- The belly of a camera drone: covers the electronics, and the aircraft stands on it.
- Datum: centre of the arms' plane, x left, y aft, z up.
- Upper shell: meets at z = 0, 84 mm wide, y = -139.5 to 114.
- Arms leave from (0, ±33), 30° from the x axis: 10 mm tubes, in sockets 15 wide and 13 high that reach 71 mm along.
- Frame posts: M2.5, ending at z = -48.5, at (±18.5, -57), (±18.5, -6), (±18.5, 45).
- Camera head: level, it spans x ±20 and y = -129 to -89. The shell is drawn straight down past it.
- Side covers: 1.4 mm thick, backs at x = ±25.4, one M3 screw each at y = 0, z = -48.
- USB board: underside z = -48, screws at (14.5, 26.5) and (14.5, 38). It reaches out to x = 25.3 over y = 16 to 42, so the side must be open there.
- Tail bracket: two screws on x = 0, at z = -10 and -18. It carries a second antenna, whose cable leaves through the floor at (0, 106.5).
- An upright 56 mm antenna at (-12, 100).
- The electronics need a flow of air.
- Landing: 74 N. Sun and drizzle. 3,000 a year.

Many seats on one thin skin suit a moulding. ASA, 1.6 mm thick, stands the weather and does not screen the antenna.

The belly lies at z = -55. Six wells rise from it to the posts, so a landing goes to the frame as 74 / 6 = 12 N each, and the screw heads stay 2.4 mm clear of the ground.

The nose is cut away as a bay. An opening 41.2 mm wide, drafted to 40.1 at its foot, lets the level camera pass as the shell comes down. Two chin patches, each of 16 holes of 1.2 mm, let air in, and four slots of 17 x 1.6 mm let it out at the rear.

Each side has a flat, upright seat with two ports and a block for a threaded insert. These seats and the tail's screw holes lie across the mould's opening, so they need slides.

Inside are two bosses for the USB board, a thick pad behind the tail screws and a 1 mm rib for the antenna. Four tabs stand 3 mm above the rim and locate the upper shell.

The insert holes reach in to x = ±20.5 and the tail's screw holes to y = 109.7, about 0.5 mm past the drafted inner faces of their blocks and pad, so that they run right through. If they stopped at x = ±21 and y = 110.2, a film less than 0.1 mm thick, too thin to mould, would close both insert holes and the lower tail screw hole.

The model, in CadQuery:

```python
"""Lower shell."""

import math
import cadquery as cq

ARM_ROOT = 33
ARM_SWEEP = 30
CORNERS = [(-1, -1), (-1, 1), (1, 1), (1, -1)]
TUBE_D = 10
WALL, EDGE_R, DECK, BELLY, BEAM = 1.6, 3, 35, -55, 42
NOSE, BROW, SHOULDER, HIP, TAIL = (8, -139.5, 0), (27.5, -126.5, 0), (BEAM, -81, 0), (BEAM, 95, 0), (28, 114, 0)
DECK_FRONT, DECK_REAR, TEMPLE, CROWN = (32.5, -80, DECK), (32.5, 86, DECK), (21.5, -128.5, 16), (21, -99, DECK)
BELLY_FRONT, BELLY_REAR, JAW, HAUNCH, RUMP, DOCK = (27.5, -70, BELLY), (27.5, 42, BELLY), (23, -127, -5), (40, 91, -7), (14, 97, -38), (22, 112, -22)
TOP_LINE = [NOSE[1:], (-137.5, 17), (-131, 23), (-97, DECK), (100, DECK), TAIL[1:]]
KEEL_LINE = [(-93, -42), BELLY_FRONT[1:], (65, BELLY), (97, -38), DOCK[1:], TAIL[1:]]
LIP = (-137.5, -5)
BAY_FOOT, BAY_HEAD, BAY_CHEEK, BAY_BROW = (21, -93, -42), (21, -95, -13), (31.5, -100, -13), (-139, -2.5)
BAY_WINDOW, BAY_SILL = [(20.6, -89), (20.6, -125), (13, -130)], -31  # the level camera passes through it as the belly comes straight down
FAIRING_TIP, FAIRING_H, FAIRING_FLARE, FAIRING_RISE, FAIRING_LOFT = 79, 8.5, 0.04, 0.055, 11.5
FAIRING_LEVELS = [(0, 8.5, BEAM - 0.5, 0, 2, (22, 6)), (FAIRING_LOFT, 3, BEAM - 4.5, 0.7, 0.5, (8, 3))]  # height, half width, side of the hull, set-back, corner, blend radii
TUBE_CLEAR = 1
RIM_TABS = [(side * 39.6, end * 18) for side, end in CORNERS]
VENTS, VENT_SIZE, VENT_TURN = [(22.8, 73), (19.7, 74.5)], (17, 1.6), 74
INLETS, INLET_D, INLET_PITCH, INLET_ROWS = [(side * 16, -83) for side in (-1, 1)], 1.2, 2.4, 4
SCREW_WELL_D = 5
M25_CLEAR = 2.9
PILOT_D = 1.8
PANEL_FACE, PANEL_T, RECESS_TOP = 26.8, 1.4, -38
RECESS = [(-58.5, -58), (90, -58), (90, RECESS_TOP), (-38.5, RECESS_TOP)]
PANEL_SCREW_Z = -48
PORT_TOP, PORT_SILL = -41.5, -52.4
PORTS = [[(-8, PORT_SILL), (-8, PORT_TOP), (-37, PORT_TOP), (-48, PORT_SILL)], [(8, PORT_SILL), (44, PORT_SILL), (44, PORT_TOP), (8, PORT_TOP)]]
INSERT_D = 4
INSERT_LENGTH = 4
PANEL_SEAT = PANEL_FACE - PANEL_T
FIN_SCREWS = (-10, -18)
FIN_PAD = 110.2
SOCKET_H = 6.5
LOWER_PLATE_T = 2
BELLY_SPACER = 40
PLATE_POSTS = [(side * 18.5, -6) for side in (-1, 1)]
SUNK_SCREWS = [(side * 18.5, y) for side in (-1, 1) for y in (-57, 45)]
BELLY_SCREWS = SUNK_SCREWS + PLATE_POSTS
FRAME_BOTTOM = -SOCKET_H - LOWER_PLATE_T
BELLY_SEAT = FRAME_BOTTOM - BELLY_SPACER - WALL
DIPOLE_AT = (-12, 100, -2.5)
DIPOLE_BLOCK = (10, 5, 4)
DIPOLE_RIB_T, DIPOLE_RIB_DRAFT = 1, 0.55
SERVICE_AT = (18.3, 29)
SERVICE_Z = -48
SERVICE_HOLES = [(-3.8, -2.5), (-3.8, 9)]
SERVICE_SCREWS = [(x + SERVICE_AT[0], y + SERVICE_AT[1]) for x, y in SERVICE_HOLES]
ARMS = [cq.Location((0, end * ARM_ROOT, 0), (0, 0, 1), 90 - side * (90 - end * ARM_SWEEP)) for side, end in CORNERS]


def mirrored(half):
    """The whole outline, from the corners of its left half."""
    return [*half, *((-x, y) for x, y in reversed(half))]


def facet(corners, within):
    """The plane through three corners, facing away from a point within."""
    a, b, c = [cq.Vector(*corner) for corner in corners]
    normal = (b - a).cross(c - a).normalized()
    return cq.Plane(a, normal=normal if normal.dot(a - cq.Vector(*within)) > 0 else normal * -1)


def facets(sides, profiles, within=(0, 0, -4)):
    """A left and a right facet for each three corners, and one across for each stretch of the profiles."""
    pairs = [facet([(side * x, y, z) for x, y, z in corners], within) for corners in sides for side in (1, -1)]
    return pairs + [facet([(0, *a), (1, *a), (0, *b)], within) for line in profiles for a, b in zip(line, line[1:])]


UPPER_FACETS = facets([(SHOULDER, HIP, DECK_FRONT), (SHOULDER, BROW, DECK_FRONT), (BROW, NOSE, TEMPLE), (DECK_FRONT, TEMPLE, CROWN), (HIP, TAIL, DECK_REAR)], [TOP_LINE, [(0, -8), (1, -8)]])
LOWER_FACETS = facets([(SHOULDER, HIP, BELLY_FRONT), (SHOULDER, BROW, BELLY_FRONT), (BROW, NOSE, JAW), (HAUNCH, BELLY_REAR, RUMP), (HIP, TAIL, DOCK)], [KEEL_LINE, [NOSE[1:], LIP], [(0, 8), (1, 8)]])
BAY_FACETS = facets([(BAY_FOOT, BAY_HEAD, BAY_CHEEK)], [[BAY_FOOT[1:], BAY_HEAD[1:]], [BAY_CHEEK[1:], BAY_BROW]], within=(0, -130, -40))


def below(body, plane, offset=0.0):
    """What a plane leaves of a body, on the side that it faces away from."""
    return body.cut(cq.Workplane(plane).workplane(offset=offset).rect(1000, 1000).extrude(1000))


def faceted(planes, inset=0.0, radius=0.0):
    """The block that the facets leave, set in by inset, with its edges rounded."""
    block = cq.Workplane().box(400, 400, 300)
    for plane in planes:
        block = below(block, plane, -inset - radius)
    if radius:
        skins = block.solids().val().shell(None, radius).Shells()
        block = cq.Workplane(obj=cq.Solid.makeSolid(max(skins, key=lambda skin: skin.Area())))
    return block


def fairing_outline(height, half, side, back, corner, blends, inset):
    """The plan of the rear left arm's fairing at one height, blended into the side of the hull."""
    half, side, tip = half - 1.1 * inset, side - 1.05 * inset, FAIRING_TIP - back - inset
    cos, sin = math.cos(math.radians(ARM_SWEEP)), math.sin(math.radians(ARM_SWEEP))
    spot = lambda along, aside: (along * cos - aside * sin, ARM_ROOT + along * sin + aside * cos)
    flanks = []
    for way, radius in zip((-1, 1), blends):
        along = (side + way * sin * (half + tip * FAIRING_FLARE)) / (cos + way * FAIRING_FLARE * sin)
        root = spot(along, way * (half + (tip - along) * FAIRING_FLARE))
        end = root[1] + way * (radius + inset + 0.5) * math.tan(math.radians(45 + way * ARM_SWEEP / 2))
        flanks.append([(side - 5, end), (side, end), root, spot(tip - 2 * corner, way * (half + 2 * corner * FAIRING_FLARE)), spot(tip, way * (half - corner))])
    points = [cq.Vector(x, y, height) for x, y in [*flanks[0], *reversed(flanks[1])]]
    outline = cq.Face.makeFromWires(cq.Wire.makePolygon(points, close=True))
    for flank, radius in zip(flanks, blends):
        root = cq.Vector(*flank[2], height)
        vertex = min(outline.Vertices(), key=lambda v: (v.Center() - root).Length)
        outline = outline.fillet2D(radius + inset, [vertex])
    return outline.outerWire()


def fairings(inset):
    """The upper halves of the four fairings through which the arms leave the hull."""
    horn = cq.Workplane(obj=cq.Solid.makeLoft([fairing_outline(*level, inset) for level in FAIRING_LEVELS], True))
    top = cq.Plane(ARMS[2] * cq.Location((FAIRING_TIP, 0, FAIRING_H - inset), (0, 1, 0), math.degrees(math.atan(FAIRING_RISE))))
    return below(horn, top).mirror("XZ", union=True).mirror("YZ", union=True)


def tube_ways():
    way = cq.Workplane("YZ", origin=(FAIRING_TIP - 5, 0, 0)).circle((TUBE_D + TUBE_CLEAR) / 2).extrude(80).val()
    return cq.Workplane().newObject([way.moved(arm) for arm in ARMS])


def side_recess(inset):
    """What the left side panel's seat takes out of the hull."""
    floor = cq.Wire.makePolygon([cq.Vector(PANEL_SEAT - inset, y, z) for y, z in RECESS], close=True)
    if inset:
        floor = floor.offset2D(inset, "intersection")[0]
    mouth = cq.Wire.makePolygon([cq.Vector(PANEL_SEAT + 90, y, z) for y, z in RECESS], close=True)
    mouth = mouth.offset2D(inset + 3, "intersection")[0]
    recess = cq.Workplane(obj=cq.Solid.makeLoft([floor, mouth], True))
    if inset:  # draft on the inner face of the seat
        recess = below(recess, cq.Plane((PANEL_SEAT - inset, 0, BELLY), normal=(-1, 0, math.tan(math.radians(1)))))
    return recess


def lower_body(inset):
    """The solid form of the lower shell, set in by inset: its skin at 0, its room at WALL."""
    recess = side_recess(inset)
    wells = (
        cq.Workplane(origin=(0, 0, BELLY))
        .pushPoints(BELLY_SCREWS)
        .circle(SCREW_WELL_D / 2 + 0.1 + inset)
        .extrude(BELLY_SEAT + inset - BELLY, taper=1.5)
    )
    return (
        below(faceted(LOWER_FACETS, inset, EDGE_R - inset), cq.Plane.named("XY"))
        .union(fairings(inset).mirror("XY"))
        .cut(faceted(BAY_FACETS, -inset))
        .cut(recess)
        .cut(recess.mirror("YZ"))
        .cut(wells)
    )


def bay_window():
    return cq.Workplane().polyline(list(reversed(mirrored(BAY_WINDOW)))).close().extrude(BAY_SILL, taper=1)


def side_ports():
    """The service ports behind the left side panel, and the hole for its insert."""
    openings = cq.Sketch()
    for port in PORTS:
        openings = openings.polygon([*port, port[0]])
    openings = openings.vertices().fillet(1).reset()
    return (
        cq.Workplane("YZ", origin=(PANEL_SEAT, 0, 0))
        .placeSketch(openings)
        .extrude(-WALL - 0.4, taper=2)
        .moveTo(0, PANEL_SCREW_Z)
        .circle(INSERT_D / 2)
        .extrude(-INSERT_LENGTH - 0.9)  # right through the block, whose inner face leans with its draft
    )


def tail_holes():
    """For the tail bracket's screws."""
    return (
        cq.Workplane("XZ", origin=(0, FIN_PAD - 0.5, 0))  # starts inside the hull, clear of the pad's drafted face
        .pushPoints([(0, z) for z in FIN_SCREWS])
        .circle(1.25)
        .extrude(-50)
    )


def make_lower_shell():
    # blocks for the side panels' inserts
    inside = (
        cq.Workplane(origin=(0, 0, BELLY + WALL / 2))
        .pushPoints([(PANEL_SEAT - 2.5, 0), (2.5 - PANEL_SEAT, 0)])
        .rect(4, 7.4)
        .extrude(PANEL_SCREW_Z + 3.6 - BELLY - WALL / 2, taper=0.6)
    )
    # bosses for the service board
    inside = inside.union(
        cq.Workplane(origin=(0, 0, BELLY + WALL / 2))
        .pushPoints(SERVICE_SCREWS)
        .circle(2.4)
        .extrude(SERVICE_Z - BELLY - WALL / 2, taper=1)
    )
    # a square seat for the tail bracket's screws
    inside = inside.union(
        cq.Workplane(origin=(0, FIN_PAD + 2, DOCK[2] - 2))
        .rect(6.4, 4.2)
        .extrude(FIN_SCREWS[0] + 3 - DOCK[2] + 2, taper=0.6)
    )
    # tabs that locate the upper shell
    inside = inside.union(
        cq.Workplane(origin=(0, 0, -12)).pushPoints(RIM_TABS).rect(4, 1.4).extrude(15, taper=0.6)
    )
    # the rib for the control dipole, at its nominal thickness at the height of the dipole
    flare = (DIPOLE_AT[2] - RUMP[2]) * math.tan(math.radians(DIPOLE_RIB_DRAFT))
    inside = inside.union(
        cq.Workplane(origin=(DIPOLE_AT[0] - DIPOLE_RIB_T / 2, DIPOLE_AT[1] - DIPOLE_BLOCK[1] / 2 + 10, RUMP[2]))
        .rect(DIPOLE_RIB_T + 2 * flare, 20 + 2 * flare)
        .extrude(DIPOLE_AT[2] + DIPOLE_BLOCK[0] / 2 - RUMP[2], taper=DIPOLE_RIB_DRAFT)
    )
    upper_room = faceted(UPPER_FACETS, WALL + 0.15).intersect(faceted(LOWER_FACETS[:-1], WALL / 2))
    inside = inside.intersect(faceted(LOWER_FACETS[:-1] + [cq.Plane.named("XY")], WALL / 2).union(upper_room))

    ports = side_ports()
    shell = lower_body(0).cut(lower_body(WALL)).union(inside)
    for opening in (tube_ways(), bay_window(), tail_holes(), ports, ports.mirror("YZ")):
        shell = shell.cut(opening)
    shell = shell.cut(
        cq.Workplane(origin=(0, 0, SERVICE_Z))
        .pushPoints(SERVICE_SCREWS)
        .circle(PILOT_D / 2 + 0.03)
        .extrude(BELLY + WALL - SERVICE_Z - 0.1, taper=0.5)
    )
    # air inlets in the chin, outlets at the rear, and the way of the tail antenna's cable
    depth = DOCK[2] - BELLY
    for x, y in INLETS:
        shell = shell.cut(
            cq.Workplane(origin=(x, y, BELLY))
            .rarray(INLET_PITCH, INLET_PITCH, INLET_ROWS, INLET_ROWS)
            .circle(INLET_D / 2)
            .extrude(depth)
        )
    for side in (1, -1):
        shell = shell.cut(
            cq.Workplane(origin=(0, 0, BELLY))
            .pushPoints([(side * x, y) for x, y in VENTS])
            .slot2D(*VENT_SIZE, side * VENT_TURN)
            .extrude(depth)
        )
    shell = shell.cut(cq.Workplane(origin=(0, DOCK[1] - 5.5, BELLY)).circle(2.2).extrude(depth))
    return shell.cut(
        cq.Workplane(origin=(0, 0, BELLY_SEAT)).pushPoints(BELLY_SCREWS).circle(M25_CLEAR / 2).extrude(WALL)
    )


result = make_lower_shell()
```
